The base of a motorcycle lift table has two steel channel rails, 97 mm deep, whose flat inner faces stand 438 mm apart. This part joins them at the rear and keeps them upright. Measured from the rails' rear end and underside, the wheel axles sit 40 mm forward and 33 mm up. Each wheel carries up to about 1.6 kN, 41 mm outside its rail's web, and so tries to twist the rail. The rails' lower bends end 9.5 mm up. Up to 50 mm above the rails' underside, a swinging arm comes within 60 mm of the rear end, and the deck comes down to the rails' top. The floor is damp and oily, and 1,500 are needed a year.

The wheels' twist bends the tie in the upright plane: 1.6 kN × 41 mm = 66 Nm. A flat bar on its side would be weak against that, and a box tube would give more than is needed. I take 40 × 40 × 4 mm angle. Its section modulus is about 1.6 cm³, so the stress is about 41 MPa, and plain S235 will do.

One leg can stand upright across the height of the axles. The other lies flat and stiffens the frame in plan, and its 40 mm stay clear of the arm, which comes within 60 mm. The angle is sawn square to 438 mm, so both ends butt on the flat webs above the bends. It needs no holes, and is welded in with the base and powder coated with it.

The part in CadQuery (millimetres):

```python
"""Rear tie.

x runs along the tie from its middle, y forward and z up. The angle's outer corner, y = z = 0,
sits 2 mm ahead of the rails' rear end and 9.5 mm above their underside.
"""

import cadquery as cq

RAIL_Y = 219
REAR_TIE = dict(type="angle", w=40, h=40, wall=4)

kind = REAR_TIE
length = 2 * RAIL_Y
w, h, wall = kind["w"], kind["h"], kind["wall"]

result = (
    cq.Workplane("YZ")
    .polyline([(0, 0), (w, 0), (w, wall), (wall, wall), (wall, h), (0, h)])
    .close()
    .extrude(length / 2, both=True)
)
```
